Table of a linear axis: 24 kg payload, 400 N thrust, 300 a year. x and y are from its centre, heights from the bed.

- Four guide blocks, 42.1 x 32, tops at 56, at (±77.5, ±40); M3 threads on 20 x 25. Rails 15 wide, tops at 50.
- Driver's yoke, 92 x 42, top at 51: M4 screws at (±39, ±13), 4 mm dowels at (-12, ±13), grease inlet at (43, 17.5).
- Cover strip, 12 wide, humps to 54.3. Its two guides, 13.8 wide, reach 55; M3 screws 7 from each end.
- Two buffer rods, 12 x 28, at the -x end, y ±15.4, height 54; 8 mm stands out, and they swell to 15.
- Magnet 25 x 1 x 3 underneath, at x 78.5, near the -y side.
- Tools: M5 screws; 9 mm sleeves at x -55 and 45, y ±40.

Grease enters at the +x end. Beam top: 44 across the middle 16 mm, sloping to 42 at y ±24.

The blocks decide the accuracy, so I mill 6061-T6 plate underside first, with all four block seats in one set-up. The slide is 202 x 117 and reaches from 44 to 64, which leaves 8 mm over the blocks.

The seats at -y locate their blocks against the inner wall. Those at +y have 0.2 mm on each side, so the second pair finds its own place and the rails don't bind. The M3 block screws go in from above, heads sunk.

A way 14 wide and up to 55 passes the strip's hump; a 7 mm deep pocket takes the yoke.

Each rod is gripped in an 11.7 mm hole, 20 deep, opened to 15 mm for the first 16, so the rod can swell. This leaves walls of only 0.9 mm beside the strip's way and beside the +y block seat.

A 5 mm duct runs from the nipple's seat to a drop over the yoke's inlet. M5 holes are 8 deep, but 5.4 over the blocks' ends, to keep a floor. Their core holes go 7 deep and leave 1 mm, so they must be finished flat: the 1.3 mm point of an ordinary 4.2 mm drill would break through.

The part in FreeCAD (millimetres):

```python
"""Slide."""

import FreeCAD as App
import Part
from FreeCAD import Vector

PITCH = {2.5: 0.45, 3: 0.5, 4: 0.7, 5: 0.8}
CORE = {2.5: 2.05, 3: 2.5, 4: 3.3, 5: 4.2}  # tap drills
CLEARANCE = {2.5: 2.9, 3: 3.4, 4: 4.5, 5: 5.5}
HEAD_ROOM = {2.5: 4.8, 3: 6, 4: 8}  # counterbores
RUN_OUT = 2  # pitches of core hole below a blind thread
DOWEL_D = 4
DOWEL_SLIP = 0.02
REAM_STOCK, REAM_ROOM = 0.2, 1  # the drill under a reamed hole: so much smaller, so much deeper
RAIL_Y, RAIL_Z = 40, 40
BLOCK_W = 32
BLOCK_H = 16
BLOCK_HOLES_X = 20
BLOCK_HOLES_Y = 25
BLOCK_X = 77.5
BLOCK_TOP = RAIL_Z + BLOCK_H
BUFFER_GRIP = 0.3
SLIDE_L, SLIDE_W, SLIDE_Z, SLIDE_TOP = 202, 117, 44, 64
SLIDE_CHAMFER = 0.8
RECESS_W, RECESS_DEPTH = 44, 0.8
RELIEF_W, RELIEF_Z = 43, 47  # a gable that follows the profile's crown
BAND_WAY_W, BAND_WAY_Z = 14, 55
RAIL_WAY_W, RAIL_WAY_Z = 18, 51  # between the blocks
BLOCK_POCKET_X, BLOCK_POCKET_W, POCKET_R = 55, 32.4, 3.2
BLOCK_POCKET_YS = (-RAIL_Y - (BLOCK_POCKET_W - BLOCK_W) / 2, RAIL_Y)  # the near blocks lie against the inner wall, the far ones find their place
BLOCK_SCREW_SINK = 3.3
TOOL_THREAD, END_TOOL_THREAD = 8, 5.4  # depths of the M5 tool holes; those over the blocks' end caps keep a floor
SLEEVE_D = 9
SLEEVE_SEAT = 2.1
PIN_SEAT_D = 5  # seats 5 H7 for centring pins
VANE_X, VANE_Z, VANE_THREAD = 28, 51, 5.5  # M4 for a switch vane, on both sides
PORT_HOLES, PORT_THREAD = [(8.5, 57), (17.5, 51)], 6  # blind M3 holes for accessories
GREASE_Y = 17.5
GREASE_Z = 57
NIPPLE_D = 6
NIPPLE_L = 6
DUCT_D, DUCT_L, DUCT_DROP_X, DUCT_DROP_D = 5, 59.5, 43, 2.5  # from the nipple along the slide, and down to the yoke
MAGNET_H = 3
MAGNET_X, MAGNET_WALL, MAGNET_ROOM, MAGNET_ROOM_R = 78.5, -57.6, (29, 4), 1.6  # a recess beside the front block
MAGNET_ROOM_AT = (MAGNET_X, MAGNET_WALL + MAGNET_ROOM[1] / 2)
GUIDE_SCREW_X = 7
GUIDE_THREAD = 5.5
STOP_BUFFER_D, STOP_BUFFER_L, STOP_BUFFER_OUT = 12, 28, 8  # two rods, sunk in the slide's far end
STOP_BUFFER_Y, STOP_BUFFER_Z = 15.4, 54
BULGE_D, BULGE_DEPTH = 15, 16  # room for a squeezed rod
YOKE_TOP = 51
YOKE_SEAT_L, YOKE_SEAT_W = 99, 43
YOKE_HOLE_X = 39
YOKE_HOLE_Y = 13
YOKE_THREAD = 8.6
YOKE_DOWEL_X = -12
SLIDE_DOWEL_DEPTH = 5
GREASE_WELL_Y = 12


def fours(a, b):
    """The four places at plus and minus a, plus and minus b."""
    return [(-a, -b), (a, -b), (a, b), (-a, b)]


STOP_BUFFERS = [(-STOP_BUFFER_Y, STOP_BUFFER_Z), (STOP_BUFFER_Y, STOP_BUFFER_Z)]
BLOCKS = fours(BLOCK_X, RAIL_Y)
BLOCK_HOLES = fours(BLOCK_HOLES_X / 2, BLOCK_HOLES_Y / 2)
BLOCK_SCREWS = [(x + dx, y + dy) for x, y in BLOCKS for dx, dy in BLOCK_HOLES]
END_TOOL_HOLES = fours(95, 30) + fours(95, 50)
TOOL_HOLES = fours(45, 30) + fours(45, 50) + [(x, y) for y in (-RAIL_Y, RAIL_Y) for x in (-15, 5)]
SLEEVE_SEATS = [(x, y) for y in (-RAIL_Y, RAIL_Y) for x in (-55, 45)]
PIN_SEATS = {depth: [(x, -RAIL_Y), (x, RAIL_Y)] for x, depth in ((-5, 8), (15, 3))}
VANE_HOLES = [(-VANE_X, VANE_Z), (VANE_X, VANE_Z)]
YOKE_SCREWS = fours(YOKE_HOLE_X, YOKE_HOLE_Y)
YOKE_DOWELS = [(YOKE_DOWEL_X, -YOKE_HOLE_Y), (YOKE_DOWEL_X, YOKE_HOLE_Y)]
GREASE_GROOVE = [(DUCT_DROP_X, GREASE_Y), (0, GREASE_Y), (0, GREASE_WELL_Y)]
GUIDE_SCREWS = [(side * (SLIDE_L / 2 - GUIDE_SCREW_X), 0) for side in (-1, 1)]


def facing(way, at, points):
    """Places on the face at this coordinate that looks this way, each with the direction into the material; points give the other two coordinates, in order."""
    k = "XYZ".index(way[1])
    inward = Vector(*[-float(way[0] + "1") * (i == k) for i in range(3)])
    return [(Vector(*p[:k], at, *p[k:]), inward) for p in points]


def blind_hole(places, d, depth):
    return [Part.makeCylinder(d / 2, depth, at, inward) for at, inward in places]


def tapped_hole(places, size, depth):
    return blind_hole(places, size, depth) + blind_hole(places, CORE[size], depth + RUN_OUT * PITCH[size])


def reamed_hole(places, d, depth):
    return blind_hole(places, d, depth) + blind_hole(places, round(d) - REAM_STOCK, depth + REAM_ROOM)


def screw_hole(places, size, sink, depth):
    return blind_hole(places, HEAD_ROOM[size], sink) + blind_hole(places, CLEARANCE[size], depth)


def centred_box(length, width, height, x, y, z):
    """A box that stands on z, centred on x and y."""
    return Part.makeBox(length, width, height, Vector(x - length / 2, y - width / 2, z))


def pocket(length, width, height, r, x, y):
    """A pocket with round corners, from the underside up."""
    box = centred_box(length, width, height, x, y, SLIDE_Z)
    upright = [e for e in box.Edges if abs(e.Vertexes[0].Z - e.Vertexes[-1].Z) > height / 2]
    return box.makeFillet(r, upright)


slide = centred_box(SLIDE_L, SLIDE_W, SLIDE_TOP - SLIDE_Z, 0, 0, SLIDE_Z)
slide = slide.makeChamfer(SLIDE_CHAMFER, [e for e in slide.Edges if e.CenterOfMass.z > SLIDE_TOP - 0.01])
slide = slide.cut(centred_box(SLIDE_L, RECESS_W, RECESS_DEPTH, 0, 0, SLIDE_TOP - RECESS_DEPTH))

# the underside: ways for crown, band and rails, seats for driver and blocks
gable = [(-RELIEF_W / 2, SLIDE_Z), (RELIEF_W / 2, SLIDE_Z), (BAND_WAY_W / 2, RELIEF_Z), (-BAND_WAY_W / 2, RELIEF_Z)]
profile = Part.makePolygon([Vector(-SLIDE_L / 2, y, z) for y, z in gable + gable[:1]])
slide = slide.cut(Part.Face(profile).extrude(Vector(SLIDE_L, 0, 0)))
for y, width, top in ((0, BAND_WAY_W, BAND_WAY_Z), (-RAIL_Y, RAIL_WAY_W, RAIL_WAY_Z), (RAIL_Y, RAIL_WAY_W, RAIL_WAY_Z)):
    slide = slide.cut(centred_box(SLIDE_L, width, top - SLIDE_Z, 0, y, SLIDE_Z))
slide = slide.cut(pocket(YOKE_SEAT_L, YOKE_SEAT_W, YOKE_TOP - SLIDE_Z, POCKET_R, 0, 0))
for x in (-SLIDE_L / 2, SLIDE_L / 2):
    for y in BLOCK_POCKET_YS:
        slide = slide.cut(pocket(SLIDE_L - 2 * BLOCK_POCKET_X, BLOCK_POCKET_W, BLOCK_TOP - SLIDE_Z, POCKET_R, x, y))
slide = slide.removeSplitter()
slide = slide.cut(tapped_hole(facing("-Z", YOKE_TOP, YOKE_SCREWS), 4, YOKE_THREAD))
slide = slide.cut(reamed_hole(facing("-Z", YOKE_TOP, YOKE_DOWELS), DOWEL_D + DOWEL_SLIP, SLIDE_DOWEL_DEPTH))
slide = slide.cut(tapped_hole(facing("-Z", BAND_WAY_Z, GUIDE_SCREWS), 3, GUIDE_THREAD))
slide = slide.cut(pocket(*MAGNET_ROOM, MAGNET_H, MAGNET_ROOM_R, *MAGNET_ROOM_AT))

# the tool face
slide = slide.cut(screw_hole(facing("+Z", SLIDE_TOP, BLOCK_SCREWS), 3, BLOCK_SCREW_SINK, SLIDE_TOP - BLOCK_TOP))
slide = slide.cut(tapped_hole(facing("+Z", SLIDE_TOP, END_TOOL_HOLES), 5, END_TOOL_THREAD))
slide = slide.cut(tapped_hole(facing("+Z", SLIDE_TOP, TOOL_HOLES), 5, TOOL_THREAD))
slide = slide.cut(blind_hole(facing("+Z", SLIDE_TOP, SLEEVE_SEATS), SLEEVE_D, SLEEVE_SEAT))
for depth, points in PIN_SEATS.items():
    slide = slide.cut(reamed_hole(facing("+Z", SLIDE_TOP, points), PIN_SEAT_D, depth))

# sides and ends
for way, y in (("-Y", -SLIDE_W / 2), ("+Y", SLIDE_W / 2)):
    slide = slide.cut(tapped_hole(facing(way, y, VANE_HOLES), 4, VANE_THREAD))
slide = slide.cut(tapped_hole(facing("+X", SLIDE_L / 2, PORT_HOLES), 3, PORT_THREAD))
nipple = facing("+X", SLIDE_L / 2, [(GREASE_Y, GREASE_Z)])
slide = slide.cut(reamed_hole(nipple, NIPPLE_D, NIPPLE_L))
slide = slide.cut(blind_hole(nipple, DUCT_D, DUCT_L))
slide = slide.cut(blind_hole(facing("-Z", YOKE_TOP, GREASE_GROOVE[:1]), DUCT_DROP_D, GREASE_Z - YOKE_TOP))
buffers = facing("-X", -SLIDE_L / 2, STOP_BUFFERS)
slide = slide.cut(blind_hole(buffers, STOP_BUFFER_D - BUFFER_GRIP, STOP_BUFFER_L - STOP_BUFFER_OUT))
slide = slide.cut(blind_hole(buffers, BULGE_D, BULGE_DEPTH))

result = slide.removeSplitter()
Part.show(result)
```
